This link of a small robot arm joins the shoulder to the elbow, two parallel axes 81 mm apart, and straddles the neighbouring piece at each. There, measured from the face where a servo's ears seat, a 20 mm horn offers its inner face 18.5 mm out, with a 7.95 mm hub pointing inward and four M3 threads on a 14 mm circle; on the other side the neighbour ends 29.5 mm from the seat, and a flanged 5 x 8 x 2.5 mm bearing must sit beyond it in line with the horn. The link has to slip sideways over a 2.8 mm spline in assembly, let a 6 mm bundle of leads out at its side, and take 2.5 N m from a stalled drive, both about the joints and sideways; 1,000 are needed a year.

A channel holds both sides of each joint in one piece, so I fold it from 2 mm 5052 after laser cutting. It is 54 mm wide outside. That leaves 4 mm beside the neighbour's far wall: 2.8 mm for the spline and 1.2 mm of play.

Both cheeks have the same outline. Their pivot holes are reamed in line to 7.99 mm after bending, so one tool size gives the horn's hub a sliding fit and the bearing a light press. Each has a 0.3 mm lead-in.

The horns' screws go in from inside, and matching holes in the far cheek pass the driver. At a stall each screw carries 2.5 / (4 x 0.007) = 89 N, or 15 MPa on the sheet.

A window in each cheek lightens the link, and the far one lets the leads out beside a tapped hole for their clip. A notch in the back's front end clears the leads that come over the elbow.

The model, in CadQuery:

```python
"""Upper arm. x runs from the shoulder's axis to the elbow's; the servos' ears seat at y = -14, and the horns lie from there toward -y."""

from math import cos, radians, sin
import cadquery as cq

T = 2.0  # every sheet
BEND_R = 2.0  # inside radius of one thickness, the least for 5052 on the brake
BEND = BEND_R + T  # from an outer face to the end of its bend
RELIEF = 1.0  # slit where a flat tab stands beside a bend
M3 = 3.0
PILOT = 8.0  # a horn's hub, and an idler bearing's outside
PIVOT_HOLE = PILOT - 0.01  # reamed in line: the hub slips in, the bearing is a light press
LEAD = 0.3  # lead-in chamfer on turned pieces and pivot holes
UPPER_ARM_L = 81.0
COLLAR_TOP = 14.5
HORN_T = 3.0
HORN_HUB_L = 4.0
HORN_FACE = HORN_HUB_L + HORN_T
HORN_R = 7.0  # four holes on a circle of 14
HORN_BORE = 3.2
ELBOW_HORN_TURN = 27.0
HORN_OUT = COLLAR_TOP + HORN_FACE  # a servo's seat to its horn's outer face
SEAT_Y = -14.0  # outer face of the walls that carry the pitch servos
UPPER_NEAR_Y = SEAT_Y - HORN_OUT + HORN_T
FAR_Y = 21.5  # outer face of the far cheek
UPPER_BACK_SLOPE = 5.0
UPPER_BACK_REAR, UPPER_BACK_H, UPPER_BACK_L = -8.5, 24.7, 77.0
CABLE_NOTCH_Y, CABLE_NOTCH_W, CABLE_NOTCH_L = 8.0, 9.0, 7.0
ARM_CLIP = (14.0, 3.0)


def outline(corners):
    """A closed outline through (x, y) or (x, y, corner radius)."""
    points = [c[:2] for c in corners]
    sketch = cq.Sketch().polygon(points + points[:1])
    for x, y, *radius in corners:
        if radius:
            sketch = sketch.reset().vertices(cq.selectors.NearestToPointSelector((x, y, 0))).fillet(radius[0])
    return sketch.reset()


def bend(y, way, length):
    """A bend along the back's edge: a quarter ring between the outward directions of its two legs."""
    centre = UPPER_BACK.toWorldCoords((0, y, -BEND))
    one_way = cq.Vector(0, way, 0)
    mid = cos(radians(45))
    return (
        cq.Workplane(cq.Plane(origin=centre, xDir=one_way, normal=one_way.cross(UPPER_BACK.zDir)))
        .moveTo(BEND_R, 0)
        .lineTo(BEND, 0)
        .threePointArc((BEND * mid, BEND * mid), (0, BEND))
        .lineTo(0, BEND_R)
        .threePointArc((BEND_R * mid, BEND_R * mid), (BEND_R, 0))
        .close()
        .extrude(way * length)
    )


def across(y):
    """The workplane of a cheek; its sketches are extruded toward -y."""
    return cq.Workplane("XZ", origin=(0, y, 0))


def horn_holes(x, turn=0.0):
    return [(x + HORN_R * cos(radians(turn + a)), HORN_R * sin(radians(turn + a))) for a in range(0, 360, 90)]


slope = radians(UPPER_BACK_SLOPE)
UPPER_BACK = cq.Plane(
    origin=(UPPER_BACK_REAR, 0, UPPER_BACK_H), xDir=(cos(slope), 0, -sin(slope)), normal=(sin(slope), 0, cos(slope))
)  # on the back's outer face


def by_upper_back(along, down, *radius):
    """A corner of a cheek, from its place along and below the sloping back."""
    point = UPPER_BACK.toWorldCoords((along, 0, -down))
    return (point.x, point.z, *radius)


near, far, end = UPPER_NEAR_Y + BEND, FAR_Y - BEND, UPPER_BACK_L
notch = (CABLE_NOTCH_Y - CABLE_NOTCH_W / 2, CABLE_NOTCH_Y + CABLE_NOTCH_W / 2)
back = outline([(0, near), (end, near), (end, notch[0], 1), (end - CABLE_NOTCH_L, notch[0], 1.5), (end - CABLE_NOTCH_L, notch[1], 1.5),
                (end, notch[1], 1), (end, far), (0, far)])
arm = cq.Workplane(UPPER_BACK).placeSketch(back).extrude(-T)
for y, way in ((near, -1), (far, 1)):
    arm = arm.union(bend(y, way, end))

# two cheeks of one outline; the far one's eight small holes pass the driver to the near one's screws
cheek = (
    outline([by_upper_back(-5, BEND, 4), (-20.5, 15.5, 5), (-19.5, 7.5, 1.5), (-13, 6.5, 1.5), (-12.5, 2.3, 1.5), (-17, 0.8, 1.5),
             (-3, -16.5, 5), (14.5, -17.7, 8), (30.5, -12.7, 8), (66.5, -12.7, 3), (70.5, -14.7, 3), (86, -14.7, 8), (99, -5.5, 4),
             (100.5, 4, 20), (93, 15.3, 5), (86, 15.8, 0.8), (85, 13.3, 1.5), (81.3, 13.5, 1.5), (80.3, 16, 0.8),
             by_upper_back(end + RELIEF, 1.5), by_upper_back(end + RELIEF, BEND + RELIEF, 0.4), by_upper_back(end, BEND + RELIEF, 0.4),
             by_upper_back(end, BEND)])
    .push([(-15.5, 13)])
    .circle(2, mode="s")
    .reset()
    .push(horn_holes(0) + horn_holes(UPPER_ARM_L, ELBOW_HORN_TURN))
    .circle(HORN_BORE / 2, mode="s")
    .reset()
)
for y in (UPPER_NEAR_Y + T, FAR_Y):
    arm = arm.union(across(y).placeSketch(cheek).extrude(T))
window = outline([(20.7, 3, 1.5), (51.5, 0.5, 2), (56, 4, 2), (56, 9.2, 2), (20.7, 11.7, 1.5)])
arm = arm.cut(across(FAR_Y).placeSketch(window).extrude(FAR_Y - UPPER_NEAR_Y))

for y in (UPPER_NEAR_Y, FAR_Y):
    arm = (
        arm.copyWorkplane(cq.Workplane(cq.Plane(origin=(0, y, 0), xDir=(1, 0, 0), normal=(0, y, 0))))
        .pushPoints([(0, 0), (UPPER_ARM_L, 0)])
        .cskHole(PIVOT_HOLE, PIVOT_HOLE + 2 * LEAD, 90, depth=T)
    )
arm = arm.cut(across(FAR_Y).moveTo(*ARM_CLIP).circle(M3 / 2).extrude(T))  # tapped, for the harness's clip

result = arm
```
